A transformer tank is filled with oil under vacuum through this neck, which afterwards holds the relief valve, outdoors and with oil at up to 100 °C and 30 kPa inside. It stands in a 50.5 mm hole in a steel cover 6 mm thick, with 55 mm free all round its axis. The valve has an M48 x 2 thread that reaches 15 mm below the neck's gasket face, a gasket of 58 x 47 x 2 mm to be squeezed to 1.6 mm, and a spring nut 22 mm across on a stem that hangs 40 mm below that face and should stay above the cover; 500 necks are needed a year.

The valve's hanging stem decides the height. With the gasket face 60 above the cover, the stem ends 20 above it, out of reach of anything inside the tank. The bore of 44 leaves 11 mm all round the 22 mm spring nut and gives a wide way for filling.

A 55 mm neck is enough for the wall, 5.5 mm, but the gasket is 58 across. The top therefore flares to 67, which leaves a flat of 63 inside its rounded lip. The M48 thread runs down 13 mm and ends in an undercut, so the valve can screw in until its flange stops on the gasket.

Thread and gasket face are turned in one chucking, which keeps them square to each other and the squeeze even. The blank is thick-walled S235 tube, since solid bar would put most of the bore into chips. A 50 mm spigot, as long as the cover is thick, places the neck for welding.

The part in CadQuery (millimetres):

```python
"""Filler neck."""

import cadquery as cq

UNDERCUT_W = 5
INNER_UNDERCUT = 0.5
EDGE_BREAK = 0.5
COVER_T = 6
FILLER_H = 60
FILLER_SPIGOT = 50
FILLER_BORE = 44
FILLER_FLOOR = 42
FILLER_D, FILLER_FLARE_Z, FILLER_HEAD_D, FILLER_HEAD_Z, FILLER_BLEND, FILLER_LIP = 55, 35, 67, 42, 6, 2
FILLER_THREAD_D = 48
FILLER_THREAD_END = FILLER_FLOOR + UNDERCUT_W

FILLER_NECK = [
    (FILLER_BORE / 2, -COVER_T),
    (FILLER_SPIGOT / 2 - EDGE_BREAK, -COVER_T),
    (FILLER_SPIGOT / 2, -COVER_T + EDGE_BREAK),
    (FILLER_SPIGOT / 2, 0),
    (FILLER_D / 2, 0),
    (FILLER_D / 2, FILLER_FLARE_Z),
    (FILLER_HEAD_D / 2, FILLER_HEAD_Z),
    (FILLER_HEAD_D / 2, FILLER_H),
    (FILLER_THREAD_D / 2, FILLER_H),
    (FILLER_THREAD_D / 2, FILLER_THREAD_END),
    (FILLER_THREAD_D / 2 + INNER_UNDERCUT, FILLER_THREAD_END),
    (FILLER_THREAD_D / 2 + INNER_UNDERCUT, FILLER_FLOOR),
    (FILLER_BORE / 2, FILLER_FLOOR),
]

neck = cq.Workplane("XZ").polyline(FILLER_NECK).close().revolve(360, (0, 0), (0, 1))

# The head's outer edges: the blend into the flare, then the lip
widest = cq.selectors.RadiusNthSelector(-1)
neck = neck.edges("%CIRCLE").edges(widest).edges("<Z").fillet(FILLER_BLEND)
neck = neck.faces(">Z").edges(widest).fillet(FILLER_LIP)

result = neck
```
